A water purifier has two prefilters, each a fixed head with a bowl that users unscrew to change the cartridge. Design the bowl; 6,000 are needed a year.

Datum: the bowl's rim, with depths measured downward.

- The head has a 91 mm female thread of 3 mm pitch, ending 28 mm down. Ahead of it is a smooth 86.6 mm bore for an 82 x 2.5 mm O-ring; it ends 10.5 mm down, then flares to the start of the thread at 12 mm.
- Cartridges are 63 to 73 mm across with a 28 mm core and 247.7 to 254 mm long over flat end gaskets, 45 mm across and 3 mm thick. The head's sealing edge is 2 mm above the rim. Each gasket wants 0.7 mm of squeeze at the shortest length.
- Rated pressure is 6 bar, and three times that must not burst it. Water is at 2 to 35 °C.
- Loosening takes about 5 N m with a ring wrench for twelve ribs.
- The next bowl's axis is 106 mm away; the floor is 339 mm down, and the bowl must drop 35 mm to come out.

Pressure and cartridge length fix most of this bowl. Polypropylene is tough and suits drinking water, and injection moulding through the middle of the bottom keeps weld lines out of the wall.

The barrel is 4.5 mm thick. The thinnest outer wall is the 3.0 mm land behind the O-ring: 0.6 x 39.9 / 3.0 = 8 MPa, or 24 MPa at triple pressure, close enough to yield that it must be tested warm. The flat middle of the foot bends as well and belongs in the same test.

The O-ring sits on a nose ahead of the thread, in a 2.0 mm gland. A post on the floor centres the cartridge, and its narrow ring edge, 244.3 mm below the rim, bites the gasket. A 254 mm cartridge holds the bowl 6.3 mm down, and the 9 mm plain land keeps the O-ring in its bore.

The bowl is 266 mm long, with a 23 mm inner radius at the foot. Twelve ribs under the flange take the wrench.

CAD program (FreeCAD, mm):

```python
"""Filter bowl, with z upward from the underside of its foot; the rim is at z = 266. It takes cartridges to 73 across. One of up to 254 holds it off the head's skirt, with the O-ring still in its bore."""

import math

import FreeCAD as App
import Part
from FreeCAD import Vector

DRAFT = 0.5
SLOPE = math.tan(math.radians(DRAFT))
VESSEL_WALL = 4.5
NECK_WALL = 5.6
FLANGE_T = 2.5
NOSE = 4
SEAL_STEP = 2.2
GLAND_H = 2
BOWL_D, HOUSING_D, HATCH_D = 91, 68, 112
NECKS = {BOWL_D: (9, 15), HOUSING_D: (4, 12), HATCH_D: (4, 12)}  # length of the plain land and of the thread
BOWL_L = 266
BOWL_KNUCKLE = 23
CARTRIDGE_CORE = 28
CARTRIDGE_L = 247.7
CARTRIDGE_TOP = 2
END_SQUEEZE = 0.7
CARTRIDGE_SEAT = CARTRIDGE_TOP - CARTRIDGE_L + 2 * END_SQUEEZE


def outline(*points):
    """A polygon; a third number rounds that corner."""
    corners = [Vector(p[0], p[1], 0) for p in points]
    bends = []  # start, middle and end of each corner
    for i, p in enumerate(points):
        corner = corners[i]
        if len(p) == 3 and p[2] > 0:
            radius = p[2]
            a = (corners[i - 1] - corner).normalize()
            b = (corners[(i + 1) % len(corners)] - corner).normalize()
            half = a.getAngle(b) / 2
            setback = radius / math.tan(half)
            middle = corner + (a + b).normalize() * (radius / math.sin(half) - radius)
            bends.append((corner + a * setback, middle, corner + b * setback))
        else:
            bends.append((corner, None, corner))
    edges = []
    for i, (start, middle, end) in enumerate(bends):
        edges.append(Part.LineSegment(bends[i - 1][2], start).toShape())
        if middle is not None:
            edges.append(Part.Arc(start, middle, end).toShape())
    return Part.Wire(edges)


def turned(*points):
    """A solid about Z from (radius, z) corners."""
    profile = Part.Face(outline(*points)).rotated(Vector(0, 0, 0), Vector(1, 0, 0), 90)
    return profile.revolve(Vector(0, 0, 0), Vector(0, 0, 1), 360)


def neck_length(d):
    return NOSE + sum(NECKS[d])


def neck(d, rim):
    """Corners of a neck: bore, beaded nose for the O-ring, plain land, thread, flange."""
    r, seal, start, flange = d / 2, d / 2 - SEAL_STEP, rim - NOSE - NECKS[d][0], rim - neck_length(d)
    nose = seal - GLAND_H
    return [(r - NECK_WALL, rim), (nose, rim), (nose + 0.2, rim - 0.4), (nose, rim - 1), (nose, rim - NOSE + 0.5), (nose + 0.3, rim - NOSE),
            (seal - 0.4, rim - NOSE), (seal - 0.3, start), (r, start), (r, flange), (r + VESSEL_WALL, flange),
            (r + VESSEL_WALL - 0.1, flange - FLANGE_T)]


def barrel(d, depth):
    """The outer radius of a vessel so far below its rim."""
    return d / 2 - NECK_WALL + VESSEL_WALL - depth * SLOPE


def spigot(root):
    """The post that centres a cartridge; its knife edge bites into the end gasket at z = 0."""
    r = CARTRIDGE_CORE / 2
    return turned((r - 1.7, -root), (r + 2.8, -root), (r + 2.5, 0), (r + 1.9, 0), (r + 1, -1.2), (r - 0.2, -1.2), (r - 0.5, 7), (r - 1.35, 7))


def rib_section(x, z, inset):
    """A rounded rectangle, 5 x 3.2 less the inset all round, centred at (x, 0, z)."""
    u, v, radius = 5 / 2 - inset, 3.2 / 2 - inset, 1 - inset
    return outline((-u, -v, radius), (u, -v, radius), (u, v, radius), (-u, v, radius)).translated(Vector(x, 0, z))


foot, seat, shoulder = barrel(BOWL_D, BOWL_L), BOWL_L + CARTRIDGE_SEAT, neck_length(BOWL_D) + FLANGE_T
bowl = turned(*neck(BOWL_D, BOWL_L), (barrel(BOWL_D, shoulder), BOWL_L - shoulder, 2), (foot, 0, BOWL_KNUCKLE + VESSEL_WALL), (0, 0),
              (0, VESSEL_WALL), (foot - VESSEL_WALL, VESSEL_WALL, BOWL_KNUCKLE))
post = spigot(seat - VESSEL_WALL + 1).translated(Vector(0, 0, seat))

# ribs for the usual ring wrench, slid up from below
rib_x, rib_top, rib_l = barrel(BOWL_D, shoulder) + 1, BOWL_L - shoulder + 1, 22
rib = Part.makeLoft([rib_section(rib_x, rib_top, 0),
                     rib_section(rib_x, rib_top - rib_l, rib_l * math.tan(math.radians(1)))], True, True)
ribs = [rib.rotated(Vector(0, 0, 0), Vector(0, 0, 1), i * 360 / 12) for i in range(12)]

result = bowl.fuse(post).multiFuse(ribs).removeSplitter()
Part.show(result)
```
